- Six of these clamp the lid of a glass culture vessel to its stand, by hand and without tools. At 300 vessels, 1800 a year.
- Datum: the lid's top face, on the screw's axis.
- Lid rim: 4 mm thick, with an M6 thread right through it.
- Stand: stainless plate, 4.76 mm thick, with an M6 thread; its top is 32.5 mm below the datum when the lid is closed.
- Undone, the screw must stay in the lid and lift out with it.
- The seal wants 0.6 to 1.2 N m on each screw. That gives up to 1200 / (0.2 x 6) = 1000 N of pull.
- The glass flange's edge is 11 mm from the screw's axis.
- Steam at 121 °C, detergent and 70% ethanol; opened and closed for every culture.

One screw has to clamp through a threaded lid and still not fall out of it. A long waist does this: 4.5 mm thick, it runs free in the lid's M6 thread, whose core is about 5 mm. The thread below it is too thick to drop back through.

- **Waist:** 24 mm long. Beneath the 4 mm rim it leaves 20 mm of free rise. At 1000 N it sees 1000 / 15.9 = 63 MPa of tension, besides the twist of tightening.
- **Thread:** M6, 15 mm long. The tip reaches 6.5 mm below the stand's top, so it fills the 4.76 mm plate and is free after 6.5 turns.
- **Knob:** 18 mm across and 15 mm high, to be knurled. 1 N m takes 1000 / 9 = 111 N at its edge, a firm finger grip.
- **Neck:** 9 mm across; its end face presses on the lid round the threaded hole.
- **Material and process:** 303, turned and passivated. It cuts freely and seizes less readily in stainless threads than 304.

CAD program (CadQuery, mm):

```python
"""Lid screw."""

import cadquery as cq

FORK_TOP = 502
CUSHION_SET = 2.6
FLANGE_T = 13
FLANGE_Z = FORK_TOP + CUSHION_SET
RIM_Z = FLANGE_Z + FLANGE_T
LID_T = 16
LID_Z = RIM_Z + 0.9  # with 1 N m on each screw
LID_TOP = LID_Z + LID_T
KNOB_D, KNOB_Z, KNOB_TOP, KNOB_NECK = 18, 6, 21, 9
SCREW_D, SCREW_WAIST, SCREW_THREAD_Z, SCREW_TURNS = 6, 4.5, -24, 6.5
SCREW_TIP = FORK_TOP - SCREW_TURNS - LID_TOP


def step(d, z0, z1):
    """A diameter from z0 to z1."""
    return cq.Workplane("XY", origin=(0, 0, z0)).circle(d / 2).extrude(z1 - z0)


knob = step(KNOB_D, KNOB_Z, KNOB_TOP).faces("<Z or >Z").edges().chamfer(0.8)  # its knurl is drawn smooth
neck = step(KNOB_NECK, 0, KNOB_Z)
waist = step(SCREW_WAIST, SCREW_THREAD_Z, 0)
thread = (
    step(SCREW_D, SCREW_TIP, SCREW_THREAD_Z)
    .faces("<Z").edges().chamfer(0.7)
    .faces(">Z").edges().chamfer((SCREW_D - SCREW_WAIST) / 2)
)

result = knob.union(neck).union(waist).union(thread)
```
